Below a robot's scanner slot the nose needs a wall. Measured from the floor and the robot's middle, the nose is an arc of 345 mm outer radius about a point 40 mm forward, and the wall is welded between body sides whose inner faces are at x ±278.5 and which end 244 mm forward. The bumper carrier's top is at z 83, a removable hood comes down to z 188, and the slot's floor, welded on behind, has its top at z 130; above that floor the scanner must see out as widely as possible. It takes knocks that pass over the bumper, and 200 are made a year.

The nose curves one way only, so a flat laser-cut strip of 1.5 mm DC01 is rolled to the radius. The arc covers 53.8° to each side, and its ends fit just inside the body's walls for welding.

The lower edge is at z 84, 1 mm above the carrier. Across the slot the wall stops at z 130, level with the slot's floor, so nothing stands up in front of the scanner.

At each end an 8 mm wide jamb runs on up to z 187. It closes the corner beside the body's wall and leaves a 1 mm seam under the hood. The slot is open at the top, which lets the hood lift off. The 46 mm high band gets its stiffness from the curve and from the floor welded along its upper edge. It is powder coated with the shell.

The part in build123d (millimetres):

```python
"""Nose band."""

import math
from build123d import *

HALF_W = 280
SKIN = 1.5
NOSE_R, NOSE_Y = 345, 40  # the nose's outer radius; its centre's distance forward, toward -y, from the robot's middle
SEAM_GAP = 1
BAND_Z = 84
SHELF_Z = 130
HOOD_Z = 188
JAMB_W = 8


def sin(a): return math.sin(math.radians(a))


def cos(a): return math.cos(math.radians(a))


def asin(v): return math.degrees(math.asin(v))


END_ANGLE = asin((HALF_W - SKIN - 0.05) / NOSE_R)


def facing_up(face):
    return face if face.normal_at().Z > 0 else -face


def sector(r, t, start, end, centre_y=-NOSE_Y):
    """Section of a rolled sheet of outer radius r, between two angles from straight ahead."""
    inner, outer = ([(q * sin(a), centre_y - q * cos(a)) for a in (start, (start + end) / 2, end)] for q in (r - t, r))
    return facing_up(Face(Wire([Edge.make_three_point_arc(*inner), Edge.make_three_point_arc(*outer), Edge.make_line(inner[0], outer[0]), Edge.make_line(inner[2], outer[2])])))


jamb = END_ANGLE - math.degrees(JAMB_W / NOSE_R)
with BuildPart() as band:
    extrude(Pos(0, 0, BAND_Z) * sector(NOSE_R, SKIN, -END_ANGLE, END_ANGLE), HOOD_Z - SEAM_GAP - BAND_Z)
    extrude(Pos(0, 0, SHELF_Z) * sector(NOSE_R + 2, 6, -jamb, jamb), HOOD_Z, mode=Mode.SUBTRACT)

result = band.part
```
